Below the sliding window of a biosafety cabinet, an apron covers the front of the sump and gives the shut window something to land on.

All sizes are on the cabinet's front plane, which leans back 7°, measured up the slope from its bottom edge and forward from the plane. The sump is 304 stainless; its front edge ends 88 mm up, 1.2 mm behind the plane. Two stainless feet end 1.7 mm behind the plane at the bottom. Casing folds lie on the plane itself, 980 mm apart. Covers over the window guides stand 24.2 mm forward, with inner edges 1,032 mm apart, and the apron should finish flush with them.

The pane lies 14 to 20.4 mm forward. It shuts on a silicone strip 10 mm wide and 3 mm thick, 11.5 to 21.5 mm forward, whose underside is 88 mm up. Pane and fittings press with 120 N.

Gloved arms pass over it and it is wiped with 70% ethanol. Plan for 1,000 a year.

The apron is a seat for the window seal and a surface that is wiped with ethanol. I fold it from 1.2 mm 304 so that it can be welded to the sump and feet, leaving no open joint between them to trap a spill.

Two folds make a channel 88 mm high that stands 24.2 mm forward, level with the guide covers. It is 1,030 mm long, which leaves 1 mm at each cover.

The top face is wide enough for the whole seal. Its flat part ends about 21.8 mm forward, where the fold's radius begins, and the silicone strip ends at 21.5 mm. The strip therefore never sits on the curve. The window's 120 N spreads to 120 / 1,030 = 0.12 N per mm of length.

Because the top face is square to the leaning front, it drops about 3 mm toward the chamber, and liquid behind the seal runs inward.

Beyond 489.5 mm from the centre, the rear edges are notched to clear the casing's folds.

CAD program (build123d, mm):

```python
"""Apron."""

from itertools import pairwise
from math import cos, radians
from build123d import *

THIN = 1.2
BOND = 0.5  # gap for sealant between the stainless chamber and the coated casing
UNDER = (Align.CENTER, Align.CENTER, Align.MAX)
SIDES = (-1, 1)
WIDTH, DEPTH, HEIGHT, BASE, SLOPE = 1100, 695, 1405, 630, 7
HALF = WIDTH / 2
RISE = HEIGHT / cos(radians(SLOPE))
FRONT = Location((0, -DEPTH, BASE), (90 - SLOPE, 0, 0))
WALL = 60
SILL = 88
JAMB_W = 34
GUIDE_H = 23
JAMB_X, JAMB_Z = HALF - JAMB_W, GUIDE_H + THIN


def section(t, *corners, radius=None):
    """Section of a folded strip, from the corners of its outer face, anticlockwise."""
    outer = [Vector(corner) for corner in corners]
    left = [(b - a).normalized().rotate(Axis.Z, 90) for a, b in pairwise(outer)]
    inner = [p + (u + v) * t / (1 + u.dot(v)) for p, u, v in zip(outer, left[:1] + left, left + left[-1:])]
    with BuildSketch() as strip:
        with BuildLine():
            for points, face in ((outer, 1), (inner, -1)):
                here = points[0]
                for corner, u, v in zip(points[1:], left, left[1:]):
                    turn = 1 if u.cross(v).Z > 0 else -1
                    r = turn * ((radius or t) + t / 2) + face * t / 2
                    centre = corner + (u + v) * r / (1 + u.dot(v))
                    if here != centre - u * r:
                        Line(here, centre - u * r)
                    here = RadiusArc(centre - u * r, centre - v * r, -r) @ 1
                Line(here, points[-1])
            for end in (0, -1):
                Line(outer[end], inner[end])
        make_face()
    return strip.sketch


def clear_side_flanges(place, gap=0):
    with Locations(*[place.inverse() * FRONT * Pos(side * HALF, RISE / 2, gap) for side in SIDES]):
        Box(2 * (WALL + gap), 2 * RISE, 6 + gap, align=UNDER, mode=Mode.SUBTRACT)


with BuildPart() as part:
    with BuildSketch(Plane.YZ):
        add(section(THIN, (SILL, -THIN), (SILL, JAMB_Z), (0, JAMB_Z), (0, -THIN - BOND)))
    extrude(amount=JAMB_X - 1, both=True)
    clear_side_flanges(FRONT, BOND)

result = part.part
```
